- Closes the underside of a drone's hollow arm over its wires, and makes the arm stiff in twist; take 0.1 N m.
- Datum: the arm's hinge axis, x along the arm.
- The arm is a glass-filled nylon channel, 12.5 mm wide outside and 9.7 mm between its walls at the lower edge. That edge is straight and drops 9.7 mm between x 21 and x 119.4.
- The hinge jaw needs the space up to x 22; the round motor housing begins just past x 119.4.
- Bosses for 1.7 mm screws end level with the edge, at x 36 and x 108.
- The motor draws its cooling air through the arm.
- The same piece should fit left and right arms.
- Needed: 60,000 a year, for dry outdoor use.

A channel resists twist only once its open side is tied shut along its whole length; two screws alone would let the edges slide. So the cover has a tongue along each side, 0.9 to 1 mm thick and 1.5 mm high, that is glued inside the channel's walls with about 0.07 mm of gap. It is moulded in PA6-GF30, the same as the arm, so both stretch alike with heat and moisture.

The cover is a rounded trough 3.5 mm deep with a 1.2 mm floor, which adds room for wires. Its sides thicken to about 2.4 mm at the edge, where they carry the tongues. It gets shallower toward the hinge. Round pads of 5.6 mm carry the screws, with their heads sunk.

Five slots of 1.6 x 5 mm near x 95 let in air for the motor. Everything is symmetrical about the arm's centre line, so one mould serves both sides.

The model, in build123d:

```python
"""Front wire cover. z = 0 is the floor that the drone stands on; the arm's lower edge falls from z 52.2 to z 42.5."""

import math
from build123d import *

DRAFT = 0.6
SMALL_CLEAR = 2.0
FRONT = dict(pivot=(40.5, 54), heading=34.2, length=134.2, knuckle=8, root=52.2, top=55.5, rim=42.5, pod=58.5, fold=-1, swing=122.7, way=6.5)
ARM_W = 12.5
ROOT_L = 21
COVER_FROM, COVER_DEPTH = 26, 3.5
COVER_SCREWS = (36, 108)
COVER_TONGUE = (3.9, 4.78, 1.5)  # glued inside the arm's walls, so that arm and cover twist as a closed tube: inner and outer half width, height
POD_R = 13.8
AIR_SLOT, AIR_SLOTS_X, AIR_SLOT_PITCH = (1.6, 5), 95, 3.2  # the motor draws its cooling air through these
LEAD_IN = 0.3
SUB, CUT_TO = Mode.SUBTRACT, Mode.INTERSECT
PLANES = {"x": lambda at: Plane.YZ.offset(at), "y": lambda at: Plane.XZ.offset(-at), "z": lambda at: Plane.XY.offset(at)}


def slope(degrees):
    return math.tan(math.radians(degrees))


def both(half):
    """An outline from its right half."""
    return [*half, *[(-p[0], *p[1:]) for p in reversed(half)]]


def rect(u0, u1, v0, v1, r=0):
    return [(u0, v0, r), (u1, v0, r), (u1, v1, r), (u0, v1, r)]


def outline_edges(points, plane, inset):
    """Lines and arcs round the points, with their corner radii, moved inward by inset."""
    spots = [Vector(p[0], p[1]) for p in points]
    turn = math.copysign(1, sum(a.cross(b).Z for a, b in zip(spots, spots[1:] + spots[:1])))
    corners = []
    for k, (spot, point) in enumerate(zip(spots, points)):
        a, b = (spot - spots[k - 1]).normalized(), (spots[(k + 1) % len(spots)] - spot).normalized()
        na, nb = Vector(-a.Y, a.X) * turn, Vector(-b.Y, b.X) * turn
        tip = spot + (na + nb) * (inset / (1 + na.dot(nb)))
        if len(point) < 3 or not point[2]:
            corners.append([tip])
            continue
        radius = max(point[2] - inset * math.copysign(1, a.cross(b).Z * turn), 0.2)
        half = math.acos(a.dot(b)) / 2
        leg = radius * math.tan(half)
        corners.append([tip - a * leg, tip + (b - a).normalized() * radius * (1 / math.cos(half) - 1), tip + b * leg])
    edges = []
    for corner, following in zip(corners, corners[1:] + corners[:1]):
        if len(corner) == 3:
            edges.append(Edge.make_three_point_arc(*map(plane.from_local_coords, corner)))
        edges.append(Edge.make_line(*map(plane.from_local_coords, (corner[-1], following[0]))))
    return edges


def outline(points, plane=Plane.XY, inset=0.0):
    return Wire(outline_edges(points, plane, inset))


def wall_face(low, high):
    """The face between two edges: a plane or a cone where they allow it, else ruled."""
    a, b, c, d = low @ 0, low @ 1, high @ 1, high @ 0
    if low.geom_type == GeomType.LINE and abs((b - a).cross(d - a).normalized().dot(c - a)) < 1e-8:
        return Face(Wire.make_polygon([a, b, c, d]))
    if low.geom_type == GeomType.CIRCLE:
        normal = (a - low.arc_center).cross(low % 0).normalized()
        if (high.arc_center - low.arc_center).cross(normal).length < 1e-8 and (low % 0 - high % 0).length + (low % 1 - high % 1).length < 1e-8:
            return Face.revolve(Edge.make_line(a, d), math.degrees(low.length / low.radius), Axis(low.arc_center, normal))
    return Face.make_surface_from_curves(low, high)


def ruled(*rings):
    """The solid through rings of edges."""
    walls = [wall_face(*edges) for low, high in zip(rings, rings[1:]) for edges in zip(low, high)]
    return Solid(Shell([Face(Wire(rings[0])), *walls, Face(Wire(rings[-1]))]))


class Pad(BasePartObject):
    """An outline extruded along an axis from a to b, narrowing by its draft."""

    def __init__(self, points, a, b, axis="z", draft=DRAFT, inset=0.0, mode=Mode.ADD):
        start, end = PLANES[axis](a), PLANES[axis](b)
        if draft:
            solid = ruled(outline_edges(points, start, inset), outline_edges(points, end, inset + abs(b - a) * slope(draft)))
        else:
            solid = Solid.extrude(Face(outline(points, start, inset)), end.origin - start.origin)
        super().__init__(solid, mode=mode)


class Taper(BasePartObject):
    """A ruled loft through (level, outline) or (level, outline, inset) rows along an axis."""

    def __init__(self, rows, axis="z", inset=0.0, mode=Mode.ADD):
        super().__init__(ruled(*[outline_edges(r[1], PLANES[axis](r[0]), inset + sum(r[2:])) for r in rows]), mode=mode)


class Boss(BasePartObject):
    """A round boss from its root a to its tip b, where it is d across."""

    def __init__(self, d, a, b, axis="z", draft=DRAFT, mode=Mode.ADD):
        start = PLANES[axis](a).origin
        plane, length = Plane(start, z_dir=PLANES[axis](b).origin - start), abs(b - a)
        solid = Solid.make_cone(d / 2 + length * slope(draft), d / 2, length, plane) if draft else Solid.make_cylinder(d / 2, length, plane)
        super().__init__(solid, mode=mode)


class Rod(Boss):
    """A plain cylinder from a to b."""

    def __init__(self, d, a, b, axis="z", mode=Mode.ADD):
        super().__init__(d, a, b, axis, 0, mode)


class Bore(Boss):
    """A hole from its mouth a to its floor b, where it is d across."""

    def __init__(self, d, a, b, axis="z", draft=0):
        super().__init__(d, a, b, axis, draft, SUB)


def arm_rim(arm):
    """The lower edge of an arm, from its knuckle to its pod: (x, z)."""
    return [(-30, arm["root"]), (ROOT_L, arm["root"]), (arm["length"] - POD_R - 1, arm["rim"]), (arm["length"] + 40, arm["rim"])]


def rim_z(arm, x):
    (x0, z0), (x1, z1) = arm_rim(arm)[1:3]
    return z0 + (z1 - z0) * min(max((x - x0) / (x1 - x0), 0), 1)


def under_rim(arm, lift=0.0):
    return Pad([*[(x, z + lift) for x, z in arm_rim(arm)], (arm["length"] + 40, -40), (-30, -40)], -50, 50, "y", 0, mode=Mode.PRIVATE)


def cover_trough(arm, inset=0.0):
    """The rounded underside of an arm, rising toward the rim at each end, though only slightly at the pod."""
    end = arm["length"] - POD_R - 1
    rows = [(x, both([(ARM_W / 2 + 0.1, rim_z(arm, x) + 5), (ARM_W / 2 - 0.1, rim_z(arm, x) - depth, 3.3)]))
            for x, depth in ((COVER_FROM - 3 + 2 * inset, 1.4 + inset * 0.6), (COVER_FROM + 2 + inset, COVER_DEPTH), (end - 4 - inset, COVER_DEPTH), (end - inset, COVER_DEPTH - 0.6))]
    return Taper(rows, "x", inset, Mode.PRIVATE)


arm = FRONT

(inner, outer, high), ends = COVER_TONGUE, (COVER_FROM + 4, arm["length"] - POD_R - 6)
with BuildPart() as part:
    add(cover_trough(arm))
    add(under_rim(arm), mode=CUT_TO)
    Taper([(x, both([(outer, rim_z(arm, x) - 0.5), (outer, rim_z(arm, x) + high - LEAD_IN), (outer - 0.15, rim_z(arm, x) + high)])) for x in ends], "x")
    with BuildPart(mode=SUB):
        add(cover_trough(arm, 1.2))
        Pad(rect(0, arm["length"], -inner, inner), arm["root"] + high + 1, arm["rim"] - COVER_DEPTH, draft=0.5, mode=CUT_TO)
    for x in COVER_SCREWS:
        z = rim_z(arm, x)
        with Locations((x, 0)):
            Rod(5.6, z - COVER_DEPTH + 0.7, z)
            Bore(3.6, z - 6, z - 1.4)
            Bore(SMALL_CLEAR, z - 6, z + 1)
    with Locations((AIR_SLOTS_X, 0, rim_z(arm, AIR_SLOTS_X) - COVER_DEPTH)):
        with GridLocations(AIR_SLOT_PITCH, 0, 5, 1):
            Pad(rect(-AIR_SLOT[0] / 2, AIR_SLOT[0] / 2, -AIR_SLOT[1] / 2, AIR_SLOT[1] / 2, 0.6), -1.5, 3.5, draft=0, mode=SUB)

result = part.part
```
